This piece closes one end of a sealed robot hull and carries its lamps and camera. We need 10 a year. Measure u from the hull's middle, v from axle height and x from the centreline.

- Side frames: inner faces at x = ±100. Each has a rebate 15 deep, open outward from u = 250 and upward from v = 6, with an M3 thread at x = ±108, v = 23. M4 screws come through the frames at (u, v) = (240, 44), (253, -10) and (237, -42). Polyurethane sealant fills the seams between frames and wall.
- Lid at v = 64, floor at v = -68; M4 screws at x = ±40, u = 238. Their gaskets cross your seams: steps of 0.2 at most.
- Skin: u = 270 from v = -24 to 36, raked back 30 degrees above and below.
- Lamp bezel: 148 x 46, centred at v = 33, back at u = 257, screwed from inside with M3 at x = ±64, v = 21 and 45, and at x = ±23, v = 33.
- Camera, put in from inside: 18 mm lens at x = 0, v = 33; M2.5 screws at (x, v) = (13, 46) and (-13, 20).
- Lamps, on the bezel's seat: x = ±46, v = 33, each with M2.5 screws 11.5 above and below its middle; their 2.5 mm leads pass at x = ±35, v = 33.
- Rope anchor: two M4 at x = ±57, v = -7, pulled with 300 N.
- Inside, a battery holder ends at u = 227.5. Bearing cups reach x = ±91, u = 243, v = ±25.

It must hold out 1 m of water.

Flat sealing faces on five sides, threads in five directions and ten pieces a year point to milling from 6061-T6 block. The wall is 42 mm deep, from u = 228 to the skin, which leaves 0.5 mm to the battery holder.

Most of that depth is hollowed from inside in steps that follow the raked skin. Five millimetres remain behind the bezel and at the nose. The sides stay 14 mm thick, because the frames' M4 threads are drilled about 11 mm deep into them. A relief across the inner face, to u = 245 and v = ±27, clears the bearing cups.

Two ears reach 14.8 mm into the rebates and rest on their ledges at v = 6. The ledges set the wall's height, so its upper and lower faces come level with the frames under the gaskets.

The anchor's threads end blind in 14 mm wide bosses left standing in the deepest pockets, so no water follows the screws. The bezel's seat runs out through the upper bevel, where a cutter can leave freely.

CAD program (FreeCAD, mm):

```python
"""End wall. Its inner face lies on z = 0, and z points out of the hull."""

import math
import FreeCAD as App
import Part
from FreeCAD import Vector

UP = Vector(0, 0, 1)
BOTH = (1, -1)
PITCH = {2.5: 0.45, 3: 0.5, 4: 0.7}
CORE = {2.5: 2.05, 3: 2.5, 4: 3.3}
CLEAR = {2.5: 2.9, 3: 3.4, 4: 4.5}
SINK = {3: 6.8, 4: 9.0}
HALF_L, INNER = 270, 100
TOP, BOTTOM, KNEE_UP, KNEE_DOWN, BEVEL = 64, -68, 36, -24, 30
SLOPE = math.tan(math.radians(BEVEL))
EAR_U = 250
EAR_V = 6
EAR_W = 15
EAR_PLAY = 0.2
EAR_SCREW_X = 108
EAR_SCREW_V = 23
FRAME_SCREWS = [(240, 44), (253, -10), (237, -42)]
FRAME_THREAD = 10.1
WALL_U = 228
WALL_POCKET_X = 86
WALL_POCKETS = [(-55, 51, 246), (-42, 51, 252), (-35, 4, 259), (-26, 4, 265)]  # from v, to v, floor u
WALL_SCALLOPS, SCALLOP_X = [(-62, -36, 243), (32, 58, 252)], [(-86, -48), (-32, 32), (48, 86)]  # between the hatch screws
WALL_POCKET_R = 7
NOSE_SCREW_X, NOSE_SCREW_V, NOSE_BOSS_W, NOSE_THREAD = 57, -7, 14, 13.1  # blind; the tether's anchor fits either end, and two screws blank the other
CUP_RELIEF_V, CUP_RELIEF_U = 27, 245
SEAT_U, BEZEL_V = 257, 33
BEZEL_W = 148
BEZEL_H = 46
BEZEL_R = 5
BEZEL_PLAY = 0.2
BEZEL_SCREWS = [(e * 64, k * 12) for e in BOTH for k in BOTH] + [(e * 23, 0) for e in BOTH]
WINDOW_PITCH = 46
LED_SCREW = 11.5
LED_WIRE = 11
WIRE_HOLE = 4
LENS_HOLE, CAMERA_SCREW = 19, 13
HATCH_THREAD = 9.1
END_SCREWS = [(k * 40, 238) for k in BOTH]


def shifted(points, by):
    return [(x + by[0], y + by[1]) for x, y in points]


def hull_end():
    """The four corners of the hull's bevelled end."""
    return [(HALF_L - (KNEE_DOWN - BOTTOM) * SLOPE, BOTTOM), (HALF_L, KNEE_DOWN), (HALF_L, KNEE_UP), (HALF_L - (TOP - KNEE_UP) * SLOPE, TOP)]


def rounded_block(left, right, low, high, floor, top, r):
    """A block with its four upright edges rounded."""
    block = Part.makeBox(right - left, high - low, top - floor, Vector(left, low, floor))
    return block.makeFillet(r, [e for e in block.Edges if e.BoundBox.ZLength > 1])


def bore(d, depth, place, way=UP):
    """A round hole that goes in from a place, against its outward direction."""
    return Part.makeCylinder(d / 2, depth, place, way * -1)


def tapped(d, depth, place, way=UP):
    """A blind thread, drilled 1.6 pitches deeper than it is tapped."""
    return [bore(d, depth, place, way), bore(CORE[d], depth + 1.6 * PITCH[d], place, way)]


def sink(d, hole, place):
    """The cone for a screw's head, down to the hole's diameter."""
    return Part.makeCone(SINK[d] / 2, hole / 2, (SINK[d] - hole) / 2, place, UP * -1)


def countersunk(d, depth, place):
    return [bore(CLEAR[d], depth, place), sink(d, CLEAR[d], place)]


def at_height(points, z):
    return [Vector(x, y, z) for x, y in points]


NOSE_SCREWS = [(e * NOSE_SCREW_X, NOSE_SCREW_V) for e in BOTH]
LAMPS = [(e * WINDOW_PITCH, 0) for e in BOTH]
LED_SCREWS = [(x, k * LED_SCREW) for x, _ in LAMPS for k in BOTH]
LED_WIRES = [(e * (WINDOW_PITCH - LED_WIRE), 0) for e in BOTH]
CAMERA_SCREWS = [(k * CAMERA_SCREW, k * CAMERA_SCREW) for k in BOTH]
SEAT_Z, SEAT_BACK_Z = SEAT_U - WALL_U, WALL_POCKETS[1][2] - WALL_U


def wall_edge_holes():
    """Blind threads in an end wall's edges: place, outward direction, size and depth."""
    holes = [(Vector(e * INNER, v, u - WALL_U), Vector(e, 0, 0), 4, FRAME_THREAD) for e in BOTH for u, v in FRAME_SCREWS]
    return holes + [(Vector(x, v, u - WALL_U), Vector(0, k, 0), 4, HATCH_THREAD) for x, u in END_SCREWS for v, k in ((TOP, 1), (BOTTOM, -1))]


def wall_pockets():
    """Each pocket's span across the wall, its edges and floor. The two deepest leave a boss for each nose screw."""
    near, far = (NOSE_SCREW_X + k * NOSE_BOSS_W / 2 for k in (-1, 1))
    whole, parted = [(-WALL_POCKET_X, WALL_POCKET_X)], [(-WALL_POCKET_X, -far), (-near, near), (far, WALL_POCKET_X)]
    steps = [(span, pocket) for pocket, spans in zip(WALL_POCKETS, (whole, whole, parted, parted)) for span in spans]
    return steps + [(span, scallop) for scallop in WALL_SCALLOPS for span in SCALLOP_X]


half_w = INNER + EAR_W - EAR_PLAY
outline = [(BOTTOM, 0), (TOP, 0)] + [(v, u - WALL_U) for u, v in reversed(hull_end())]
corners = [Vector(-half_w, v, z) for v, z in outline]
wall = Part.Face(Part.makePolygon(corners + corners[:1])).extrude(Vector(2 * half_w, 0, 0))

for e in BOTH:
    left = min(e * INNER, e * (INNER + EAR_W))
    # the sides are cut back to the ears
    wall = wall.cut(Part.makeBox(EAR_W, TOP - BOTTOM, EAR_U - WALL_U, Vector(left, BOTTOM, 0)))
    # a sharp corner under each ear keeps the sealing face whole
    wall = wall.cut(Part.makeBox(EAR_W, EAR_V - BOTTOM, HALF_L - WALL_U, Vector(left, BOTTOM, 0)))
wall = wall.removeSplitter()

for (left, right), (low, high, floor) in wall_pockets():
    wall = wall.cut(rounded_block(left, right, low, high, 0, floor - WALL_U, WALL_POCKET_R)).removeSplitter()
wall = wall.cut(Part.makeBox(2 * INNER, 2 * CUP_RELIEF_V, CUP_RELIEF_U - WALL_U, Vector(-INNER, -CUP_RELIEF_V, 0))).removeSplitter()

# the bezel's seat runs out on the upper bevel
seat_x = BEZEL_W / 2 + BEZEL_PLAY
seat_v = BEZEL_V - BEZEL_H / 2 - BEZEL_PLAY
wall = wall.cut(rounded_block(-seat_x, seat_x, seat_v, seat_v + 2 * BEZEL_H, SEAT_Z, HALF_L - WALL_U, BEZEL_R + BEZEL_PLAY)).removeSplitter()

holes = []
for points, d in (([(0, 0)], LENS_HOLE), (BEZEL_SCREWS, CLEAR[3]), (LED_WIRES, WIRE_HOLE), (LED_SCREWS + CAMERA_SCREWS, 2.5)):
    for place in at_height(shifted(points, (0, BEZEL_V)), SEAT_Z):
        holes.append(bore(d, SEAT_Z - SEAT_BACK_Z, place))
for e in BOTH:
    holes += countersunk(3, HALF_L - EAR_U, Vector(e * EAR_SCREW_X, EAR_SCREW_V, HALF_L - WALL_U))
for place in at_height(NOSE_SCREWS, HALF_L - WALL_U):
    holes += tapped(4, NOSE_THREAD, place)
    holes.append(sink(4, 4, place))
for place, way, d, depth in wall_edge_holes():
    holes += tapped(d, depth, place, way)
for hole in holes:
    wall = wall.cut(hole)

result = wall.removeSplitter()
Part.show(result)
```
